When the final filter of our air shower is changed, one person lifts the new cell in from the passage and needs both hands for the clamps. Something has to carry the cell meanwhile, and afterwards for good.

The seat is a 2 mm galvanised plate that leans back 8° from upright. Measured square off the plate, the cell's frame runs from 5.5 to 74.5 mm once its gasket is squeezed. The cell is 610 wide and weighs 3.7 kg; its lower edge is to lie 305 below the seat's centre. The plate is free and flat for 200 mm below that line, and can be spot welded. Clamps hold the other three sides. Allow for a 200 N push by hand. This is the filtered side, so nothing may shed. One per cabin, 300 a year.

The cell must stand by itself, so the support has to reach past its centre of gravity. That lies midway through the frame, 40 mm off the plate. A leg of 50 passes it, and the seat's lean does the rest: the cell tips toward its gasket, not into the fitter's arms.

A simple angle is enough. The 20 mm foot points down, away from the cell, so the spot welds stay reachable and no inside fold sits under the frame. The outer bend lies within the 5.5 mm that the gasket takes up. The ledge is 600 long and supports nearly the whole lower edge.

It is laser cut and folded from 2 mm galvanised steel, which matches the plate for welding. A push of 200 N on the ledge's edge, at 50 mm, gives 10 N m. A hand bends little more than the 100 mm under it, a section of 100 x 2²/6 = 67 mm³, so that makes 150 MPa. The cell's 36 N at 40 mm is spread over all 600 mm, or 400 mm³, and adds 4 MPa. Such sheet commonly yields above 200 MPa, so the leg springs back. The zinc stays bare.

The model, in build123d:

```python
"""Filter ledge. The cell stands on it and leans on its seat; its other three sides take loose clamps.
The plate's face is z = 0, with z square off it and y up the slope; y = 0 is the cell's lower edge, 305 below the seat's centre."""

from build123d import *

T = 1.2
T_PLATE = 2
FLANGE = 20  # spot-welded laps
LEDGE = (600, 50)


def bent(points, t=T, radii=None):
    """Section of a folded sheet. The metal lies left of the line; each inside radius is t, or is taken from radii."""
    line = [Vector(p) for p in points]
    ways = [(b - a).normalized() for a, b in zip(line, line[1:])]
    lefts = [Vector(-w.Y, w.X) for w in ways]
    other = [p + (a + b) * (t / (1 + a.dot(b))) for p, a, b in zip(line, lefts[:1] + lefts, lefts + lefts[-1:])]
    with BuildSketch() as section:
        Polygon(*line, *reversed(other), align=None)
        for k, r in enumerate(radii or [t] * (len(line) - 2), 1):
            inner, outer = (other[k], line[k]) if ways[k - 1].cross(ways[k]).Z > 0 else (line[k], other[k])
            fillet(section.vertices().sort_by_distance(inner)[0], r)
            fillet(section.vertices().sort_by_distance(outer)[0], r + t)
    return section.sketch


def angle_bar(length, height, t=T):
    """An angle along x, with its foot on z = 0 and its heel on the axis."""
    with BuildPart() as part:
        extrude(Plane.YZ * bent([(-FLANGE, 0), (0, 0), (0, height)], t), length / 2, both=True)
    return part.part


result = angle_bar(*LEDGE, T_PLATE)
```
